Two joints of a robot arm each need a piece that holds a motor and a reducer in line on a casting. z = 0 is the casting's face, positive outward; sizes in mm.
1. Casting: 82 bore, face 101 across, sixteen M4 threads on a 91 circle, first at 11.25°.
2. Motor face at z = -7: pilot 50 × 3, four M4 screws from behind on a 70 circle, first at 45°, 14 shaft.
3. Reducer seat at z = 13: pilot 75, its cup reaching 12 behind the seat; case 107 across and 15 high, eight M5 screws on a 96 circle, first at 22.5°.
4. A 3 mm dowel runs from casting to case on a 91 circle, at 90°.
5. Grease stays out of the motor: shaft seal 14 × 22 × 3, O-ring 75 × 1.5.
6. Peak torque 176 N m, tilting moment up to 220 N m.
7. A wrapped cable harness passes about 60 from the axis.
8. 1,600 a year.

Three bores and a spigot must share one axis, which is turning work. I take 6061 bar and two chuckings. The 81.96 mm spigot centres the piece in the casting, and the motor and reducer each sit in their own pilot bore.

The floor between motor and reducer is 7.5 mm thick, nearly two diameters of thread for the motor's M4 screws. The shaft seal sits in its middle, and the O-ring has a recess at the mouth of the reducer's bore. The four M4 threads run through into the grease, so their screws go in with thread locker, which seals them.

Tilting puts 4 × 220 / (16 × 0.091) = 600 N on the worst M4 screw, which is modest. Their heads sink 4.5 mm, so the reducer's case lies flat over them. The dowel's hole is 3.1 mm, since the pilots do the centring.

Outside, the body widens from 101 to 120 mm and no further, since the harness runs right beside it. A 6 mm rim stands round the case.

CAD program (build123d, mm):

```python
"""Motor adapter."""

import math
from collections import namedtuple
from build123d import *

X, Y, Z = Vector(1, 0, 0), Vector(0, 1, 0), Vector(0, 0, 1)
LEAD = 0.5  # lead-in chamfer on bores and spigots
PLAY = 0.04  # comes off a spigot's diameter
PITCH = {3: 0.5, 4: 0.7, 5: 0.8, 6: 1, 8: 1.25, 10: 1.5, 20: 1.5}
CLEARANCE = {3: 3.4, 4: 4.5, 5: 5.5, 6: 6.6, 8: 9}
COUNTERBORE = {3: 6.5, 4: 8, 5: 9.5, 6: 11, 8: 14}
RING_ROOM = (2.1, 1.15)
Motor = namedtuple("Motor", "square corner lengths pilot circle screw screws flange shaft reach socket end_screw")  # lengths: stator, brake, encoder
MOTOR_200 = Motor(60, 79, (46, 20, 18), (50, 3), 70, 4, 4, 5, 14, 30, 22, 5)
Reducer = namedtuple("Reducer", "wave cup cam pilot recess flange circle screw grip pin output length out_screws out_dowels shaft shaft_end port")
SIZE_25 = Reducer(63, (-12, 20), 8, 75, 0, (107, 15), 96, 5, 9, (91, 90), 79, 30, (68, 6, 8, 22.5), (68, 0), 14, 10, (14, 16))
DRUM_R = 50.5
ADAPTER_SPIGOT, ADAPTER_FLOOR, ADAPTER_H, ADAPTER_R, ADAPTER_CIRCLE, ADAPTER_SCREWS = (82, 7), 13, 28, 60, 91, 16
SEAL_14 = (14, 22, 3)
DOWEL_HOLE = 3.1
Holes = namedtuple("Holes", "kind points way size depth sink", defaults=(0, 0))  # sink: counterbore above the points


def facing(at, way):
    return Plane(at, x_dir=Y if abs(Vector(way).X) > 0.9 else X, z_dir=way)


def seat(at, way, turn=0):
    return Location(facing(at, way)) * Rot(0, 0, turn)


def polar(radius, degrees):
    return radius * math.cos(math.radians(degrees)), radius * math.sin(math.radians(degrees))


def ring(at, way, circle, count, start=0.0):
    """The points of a bolt circle."""
    return [facing(at, way).from_local_coords(polar(circle / 2, start + 360 * k / count)) for k in range(count)]


def chamfered(profile):
    """The corners (r, z) of a profile whose points may name a chamfer as a third number."""
    corners = []
    for before, point, after in zip(profile[-1:] + profile, profile, profile[1:] + profile[:1]):
        if len(point) == 2 or not point[2]:
            corners.append(tuple(point[:2]))
            continue
        for other in (before, after):
            share = point[2] / math.dist(point[:2], other[:2])
            corners.append(tuple(p + (o - p) * share for p, o in zip(point[:2], other[:2])))
    return corners


def spun(profile):
    """A profile (r, z) revolved about Z."""
    with BuildPart() as body:
        with BuildSketch(Plane.XZ):
            Polygon(*chamfered(profile), align=None)
        revolve(axis=Axis.Z)
    return body.part


def tube(inner, outer, z0, z1, edge=0.0):
    """The profile of a plain ring."""
    return [(inner / 2, z0, edge if inner else 0), (outer / 2, z0, edge), (outer / 2, z1, edge), (inner / 2, z1, edge if inner else 0)]


def pilot_depth(holes):
    return holes.depth + 3 * PITCH[holes.size]


def hole_profile(holes):
    r, depth = holes.size / 2, holes.depth
    if holes.kind == "tapped":
        core = (holes.size - PITCH[holes.size]) / 2
        return [(0, 1), (r, 1), (r, -depth), (core, -depth), (core, -pilot_depth(holes)), (0, -pilot_depth(holes) - 0.6 * core)]
    if holes.kind == "reamed blind":
        return [(0, 1), (r, 1), (r, -depth), (r - 0.1, -depth), (r - 0.1, -depth - 1), (0, -depth - 1 - 0.6 * r)]
    if holes.kind == "clearance":
        r = CLEARANCE[holes.size] / 2
    if holes.sink:
        sink_r = COUNTERBORE[holes.size] / 2
        return [(0, holes.sink), (sink_r, holes.sink), (sink_r, 0), (r, 0), (r, -depth), (0, -depth)]
    return tube(0, 2 * r, -depth, 1)


def drill(*patterns):
    """Cuts patterns of holes: tapped, tapped through, clearance, reamed, reamed blind, drilled or notch."""
    for holes in patterns:
        tool = spun(hole_profile(holes))
        add([seat(point, holes.way) * tool for point in holes.points], mode=Mode.SUBTRACT)


def case_pin(at, way, size, turn=0):
    """Where a dowel clocks a reducer's case."""
    return ring(at, way, size.pin[0], 1, size.pin[1] + turn)


def adapter_ring(at, way):
    return ring(at, way, ADAPTER_CIRCLE, ADAPTER_SCREWS, 180 / ADAPTER_SCREWS)


def motor_ring(at, way, motor):
    return ring(at, way, motor.circle, motor.screws, 45)


def reducer_seat(size, seal, z):
    """A reducer's pilot bore, with the recess for an O-ring at its mouth, and its floor in to the seal's lip."""
    r, (wide, deep), floor = size.pilot / 2, RING_ROOM, z + size.cup[0] - 0.5
    return [(r + wide, z), (r + wide, z - deep), (r, z - deep, 0.3), (r, floor), (seal[1] / 2 - 2, floor)]


def motor_seat(motor, seal, z):
    """The bores for a shaft seal and for a motor's pilot, down to the motor's face at z."""
    floor = z + motor.pilot[1] + 0.5
    return [(seal[1] / 2 - 2, floor + seal[2]), (seal[1] / 2, floor + seal[2]), (seal[1] / 2, floor, LEAD), (motor.pilot[0] / 2, floor), (motor.pilot[0] / 2, z, LEAD)]


ADAPTER_PROFILE = [((ADAPTER_SPIGOT[0] - PLAY) / 2, -ADAPTER_SPIGOT[1], LEAD), ((ADAPTER_SPIGOT[0] - PLAY) / 2, 0), (DRUM_R, 0), (ADAPTER_R, 11),
                   (ADAPTER_R, ADAPTER_H, LEAD), (SIZE_25.flange[0] / 2 + 0.5, ADAPTER_H, LEAD), (SIZE_25.flange[0] / 2 + 0.5, ADAPTER_FLOOR),
                   *reducer_seat(SIZE_25, SEAL_14, ADAPTER_FLOOR), *motor_seat(MOTOR_200, SEAL_14, -ADAPTER_SPIGOT[1])]
ADAPTER_HOLES = Holes("clearance", adapter_ring((0, 0, ADAPTER_FLOOR - 4.5), Z), Z, 4, ADAPTER_FLOOR - 4.5, 4.5)
ADAPTER_CASE_HOLES = Holes("tapped", ring((0, 0, ADAPTER_FLOOR), Z, SIZE_25.circle, 8, 22.5), Z, 5, 8.5)
ADAPTER_MOTOR_HOLES = Holes("tapped through", motor_ring((0, 0, -ADAPTER_SPIGOT[1]), Z, MOTOR_200), -Z, 4, ADAPTER_SPIGOT[1] + ADAPTER_FLOOR + SIZE_25.cup[0] - 0.5)
ADAPTER_PIN_HOLE = Holes("reamed", case_pin((0, 0, ADAPTER_FLOOR), Z, SIZE_25), Z, DOWEL_HOLE, ADAPTER_FLOOR)

with BuildPart() as adapter:
    add(spun(ADAPTER_PROFILE))
    drill(ADAPTER_HOLES, ADAPTER_CASE_HOLES, ADAPTER_MOTOR_HOLES, ADAPTER_PIN_HOLE)

result = adapter.part
```
